Labs bolt equipment on top of a small rover, and this rail is what they bolt to. It also ties the body's two bulkheads together.

1. The bulkheads' inner faces are 342 mm apart. Each has two 4.5 mm holes for the rail, 10 mm apart and 15 mm below the rail's top.
2. It must take M5 nuts for slot 6 aluminium profile anywhere along its length.
3. The body's 1.5 mm lid has a slot 21 mm wide round the rail and needs support along both edges. The lid's top is 2 mm below the rail's top.
4. A removable deck rests on the rail. A 5 mm pin under the deck, at mid-length, enters the rail about 12 mm deep from its top.
5. Each rail carries 100 N, at two points 92 mm either side of the middle.

Outdoor use, 400 rails a year.

Slot, lid support and beam all run the full length, so one extruded section can hold them. 400 rails are 137 m a year. A die costs far less than milling that, and 6063 extrudes cleanly. The profile is sawn to 342 mm, tapped M4 at both ends and anodised.

The section is 20 × 20 mm, with a slot 6.2 mm wide at the mouth and 11 mm inside, under 3 mm lips. A 6.5 mm ledge on each side, 3.5 mm below the top, carries the lid and leaves the rail 2 mm proud, so the deck rests on the rail and not on thin sheet.

The slot ends 9.2 mm down. That leaves solid metal for the end threads at 15 mm, and for a 5.5 mm pin hole 5 mm deep in the slot's floor.

Strength is no issue: 50 N at 79 mm from each end is 4 N m, about 4 MPa.

The part in FreeCAD (millimetres):

```python
"""Payload rail."""

import math

import FreeCAD as App
import Part
from FreeCAD import Vector

WHEEL_TURN = {(-1, -1): 107, (1, -1): 65, (-1, 1): 30, (1, 1): 0}
SKIN = 1.5
BODY_END = 181
BODY_TOP = 271
BULKHEAD_T = 10
RAIL_W = 20
RAIL_TOP = 273
RAIL_SCREW_DOWN = 15
RAIL_SCREW_X = 5
RAIL_LEDGE = (6.5, 2)
T_SLOT, T_SLOT_LIP, T_SLOT_W, T_SLOT_DEPTH = 6.2, 3, 11, 9.2  # slot 6 of aluminium profile systems
DECK_PIN, DECK_PIN_DEPTH = (5, 20), 5  # a pin under the deck drops into a hole in the slot's floor
PITCH = {3: 0.5, 4: 0.7, 5: 0.8, 6: 1}
CLEARANCE = {3: 3.4, 4: 4.5, 5: 5.5, 6: 6.6}
CORNERS = list(WHEEL_TURN)
BULKHEAD_IN = BODY_END - BULKHEAD_T
LID_Z = BODY_TOP - SKIN


def bevelled(points):
    """Corners (x, y, -c) become two corners with a chamfer c between them."""
    out = []
    for before, here, after in zip(points[-1:] + points[:-1], points, points[1:] + points[:1]):
        if len(here) > 2:
            for other in (before, after):
                share = -here[2] / math.dist(here[:2], other[:2])
                out.append(tuple(a + (b - a) * share for a, b in zip(here[:2], other[:2])))
        else:
            out.append(here)
    return out


def mirrored_x(half):
    return half + [(-p[0], *p[1:]) for p in reversed(half) if p[0]]


def holes(body, places, d, depth):
    """Drills at places (point, normal), the normal pointing out of the material."""
    return body.cut([Part.makeCylinder(d / 2, depth, point, -normal) for point, normal in places])


def tapped(body, places, d, depth):
    """A blind thread, its core drilled three pitches deeper."""
    body = holes(body, places, d - PITCH[d], depth + 3 * PITCH[d])
    return holes(body, places, d, depth)


LEDGE_X, LEDGE_TOP = RAIL_W / 2 + RAIL_LEDGE[0], LID_Z - RAIL_TOP
RAIL_SECTION = mirrored_x([
    (RAIL_W / 2, -RAIL_W, -0.5), (RAIL_W / 2, LEDGE_TOP - RAIL_LEDGE[1]), (LEDGE_X, LEDGE_TOP - RAIL_LEDGE[1]), (LEDGE_X, LEDGE_TOP), (RAIL_W / 2, LEDGE_TOP),
    (RAIL_W / 2, 0, -0.5), (T_SLOT / 2, 0, -0.4), (T_SLOT / 2, -T_SLOT_LIP), (T_SLOT_W / 2, -T_SLOT_LIP), (T_SLOT_W / 2, -T_SLOT_DEPTH, -1.8)])
RAIL_TAPS = [(Vector(s * RAIL_SCREW_X, e * BULKHEAD_IN, -RAIL_SCREW_DOWN), Vector(0, e, 0)) for s, e in CORNERS]
RAIL_TAP_DEPTH, RAIL_PIN_AT = 12, (Vector(0, 0, -T_SLOT_DEPTH), Vector(0, 0, 1))


def make_payload_rail():
    """T-slot profile between the bulkheads; the lid lies on its ledges, and the deck on its top, 2 higher."""
    points = [Vector(x, -BULKHEAD_IN, z) for x, z in bevelled(RAIL_SECTION)]
    section = Part.Face(Part.makePolygon(points + points[:1]))
    rail = section.extrude(Vector(0, 2 * BULKHEAD_IN, 0))
    rail = tapped(rail, RAIL_TAPS, 4, RAIL_TAP_DEPTH)
    return holes(rail, [RAIL_PIN_AT], CLEARANCE[DECK_PIN[0]], DECK_PIN_DEPTH)


result = make_payload_rail()
Part.show(result)
```
